A toy truck's steering servo moves a tie rod from side to side. We need the crank between them, 60,000 a year.

Datum: the servo's output axis, and the face of the collar round its output.

1. The output is a spline of 21 teeth, 4.8 mm across, from 0.4 to 3 mm ahead of the face, with an M2 thread in its centre.
2. When the servo turns 56 degrees each way, the rod must move 7 mm each way.
3. The rod has an upright slot, open at the top, from 2.5 to 12.1 mm below the axis. A loose roller runs in it, 6.2 mm across and 4 mm long, with a bore of 4.1 to 4.2 mm. Behind the slot it has a flange, 8 mm across and 0.8 mm thick, which keeps it from running off the crank.
4. The slot's walls lie 7.2 to 9.3 mm ahead of the face. At full lock they come 1.4 mm nearer. From 6.1 mm below the axis downward, the axle case behind the crank reaches 2 mm ahead of the face.
5. The servo stalls at 0.18 N m.
6. The crank must come off for service.

The travel sets the crank's length: 7 / sin 56° = 8.4 mm, so I take 8.5. With its roller it reaches 11.6 mm below the axis, inside the slot's 12.1.

Nylon is tough enough for the small spline and the pin, and moulding forms both without further work. The hub is 7.6 mm across. Its spline is 2.5 mm deep, with a chamfered mouth, and an M2 screw through a 1.5 mm web holds it on the servo.

The arm is 2.2 mm thick and 6.4 mm wide. The crank pin stands 6.2 mm ahead of it and is 4 mm across. It is long enough to carry the roller in the middle position, and the roller slides back along it toward the locks.

The pin is loaded most at full lock, where stall gives 0.18 / (0.0085 × cos 56°) = 38 N. With a lever of 2.4 mm that is about 14 MPa at its root. A cored hole of 1.6 mm from behind keeps the pin from sinking.

CAD program (CadQuery, mm):

```python
"""Servo horn."""

import math
import cadquery as cq

DRAFT = 1
CLEAR = 2.2
LEAD_IN = 0.4
SERVO_COLLAR = 10.8
SERVO_TIP = 13.8
SPLINE_D, SPLINE_TEETH, SPLINE_DEPTH = 4.8, 21, 0.25
HORN_R = 8.5
HORN_HUB = 7.6
HORN_ARM = (13.1, 15.3)
CRANK_D = 4
CRANK_END = 21.5


def polar(r, angle):
    return r * math.cos(math.radians(angle)), r * math.sin(math.radians(angle))


def dowel(point, d, z0, z1):
    """A locating peg with a chamfered tip at z1."""
    way, r = math.copysign(1, z1 - z0), d / 2
    return (
        cq.Workplane("XZ", origin=(*point, 0))
        .polyline([(0, z0), (r, z0), (r - 0.011 * abs(z1 - z0), z1 - way * LEAD_IN), (r - LEAD_IN, z1), (0, z1)])
        .close()
        .revolve(360, (0, 0, 0), (0, 1, 0))
    )


def spline(more):
    """The servo's 21-tooth output spline."""
    r = SPLINE_D / 2 + more
    return [polar(r - SPLINE_DEPTH * (k % 2), 180 * k / SPLINE_TEETH) for k in range(2 * SPLINE_TEETH)]


def make_servo_horn():
    """A crank whose roller runs in the tie rod's fork: its leverage grows toward the locks, where the tyres scrub most.
    z runs ahead along the servo's output axis, with the collar's face at SERVO_COLLAR, not at 0; y points up."""
    back, front = HORN_ARM
    foot = SERVO_COLLAR + 0.5
    width = CRANK_D + 2.4

    hub = cq.Workplane("XY", origin=(0, 0, front)).circle(HORN_HUB / 2).extrude(foot - front, taper=DRAFT)
    arm = (
        cq.Workplane("XY", origin=(0, -HORN_R / 2, front))
        .slot2D(HORN_R + width, width, 90)
        .extrude(back - front, taper=DRAFT)
    )
    crank = dowel((0, -HORN_R), CRANK_D + 0.04, front, CRANK_END)

    socket = cq.Workplane("XY", origin=(0, 0, foot)).polyline(spline(0.02)).close().extrude(SERVO_TIP - foot)
    lead_in = (
        cq.Workplane("XY", origin=(0, 0, foot))
        .circle((SPLINE_D - SPLINE_DEPTH) / 2 + LEAD_IN)
        .extrude(LEAD_IN + 0.1, taper=45)
    )
    screw = cq.Workplane("XY", origin=(0, 0, SERVO_TIP)).circle(CLEAR / 2).extrude(front - SERVO_TIP)
    core = (
        cq.Workplane("XY", origin=(0, -HORN_R, back))
        .circle(1.6 / 2)
        .extrude(CRANK_END - 3 - back, taper=0.6)
    )  # cored

    return hub.union(arm).union(crank).cut(socket).cut(lead_in).cut(screw).cut(core)


result = make_servo_horn()
```
